A sack gripper's frame hangs from two horizontal steel pins, 16 mm in diameter. Four of your parts, two to a pin, stand on the frame's end plates and hold the pins. That makes 600 a year.

Datum: the top of the end plate, 15 mm of aluminium, open from below. The pin's axis runs 39 mm above it. The pin's end stands 35 mm beyond the next part on it, with open space outward, and should finish about level with your outer face. Square to the pin, a frame beam 60 mm high begins 26 mm from the axis on one side. The other side is free, but for a screw head 8 mm high on the plate, which begins 27.5 mm from the axis. The ceiling is 61 mm above the axis.

With a sack on and the arm swinging, one part takes up to 700 N, up or down. The pin must neither turn nor creep in it. Keep it light, as it rides at the arm's end.

It is a lug: a foot on the plate, and a half round about the pin. Aluminium 6061 keeps it light, and 17 x 20 mm stands on each side of the 16 mm bore, less the set screw's 6 mm hole on one side, so 700 N makes about 1.2 MPa. The size comes from the screws instead.

The outline is laser-cut from 20 mm plate. The foot is then milled square and the bore reamed from it, so the pin's height of 39 mm is true. Two M8 threads in the foot, 26 mm apart and 19 mm deep, take screws from below and leave 6 mm of metal on each side of the thread.

A width of 50 mm puts the edge 25 mm from the axis, 1 mm short of the beam. An M6 set screw enters from the free side, level with the axis, and locks the pin against turning and creeping. The bore has a lead-in for threading the pin.

The model, in FreeCAD:

```python
"""Ear."""

import FreeCAD as App
import Part
from FreeCAD import Vector

PITCH = {3: 0.5, 4: 0.7, 5: 0.8, 6: 1, 8: 1.25, 10: 1.5, 12: 1.75, 16: 2, 20: 2.5}  # ISO 261, coarse
LEAD_IN = 0.5
PIN_Z = 805
PIN_D = 16
EAR_W = 50
EAR_T = 20
EAR_SCREWS = 26
CROSS_TOP = 766
X = Vector(1, 0, 0)
Y = Vector(0, 1, 0)
Z = Vector(0, 0, 1)


def pair(d, x=0.0, y=0.0, z=0.0):
    return [Vector(x - d / 2, y, z), Vector(x + d / 2, y, z)]


def holes(part, points, direction, d, depth):
    """Plain holes into the part, from points along direction."""
    for p in points:
        part = part.cut(Part.makeCylinder(d / 2, depth, p, direction))
    return part


def seats(part, points, direction, d, depth):
    """Holes for a fit, with a lead-in at the mouth."""
    part = holes(part, points, direction, d, depth)
    for p in points:
        part = part.cut(Part.makeCone(d / 2 + LEAD_IN, d / 2, LEAD_IN, p, direction))
    return part


def core(m):
    return {8: 6.8, 12: 10.2}.get(m, m - PITCH[m])


def tapped(part, points, direction, m, depth):
    """Blind threads, with the tap drill three pitches deeper."""
    part = holes(part, points, direction, m, depth)
    return holes(part, points, direction, core(m), depth + 3 * PITCH[m])


def eye(width, reach, thickness):
    """A plate that stands on y = 0 and ends in a half round about (0, reach)."""
    r = width / 2
    left, right = Vector(-r, reach, 0), Vector(r, reach, 0)
    sides = Part.makePolygon([left, Vector(-r, 0, 0), Vector(r, 0, 0), right])
    top = Part.Arc(right, Vector(0, reach + r, 0), left).toShape()
    return Part.Face(Part.Wire(sides.Edges + [top])).extrude(Vector(0, 0, thickness))


def pin_lug(width, reach, screws):
    lug = eye(width, reach, EAR_T)
    lug = seats(lug, [Vector(0, reach, EAR_T)], -Z, PIN_D, EAR_T)
    return tapped(lug, pair(screws, z=EAR_T / 2), Y, 8, 19)


def make_ear():
    reach = PIN_Z - CROSS_TOP
    ear = pin_lug(EAR_W, reach, EAR_SCREWS)
    ear = holes(ear, [Vector(-EAR_W / 2, reach, EAR_T / 2)], X, 6, EAR_W / 2)
    return ear.removeSplitter()


result = make_ear()
Part.show(result)
```
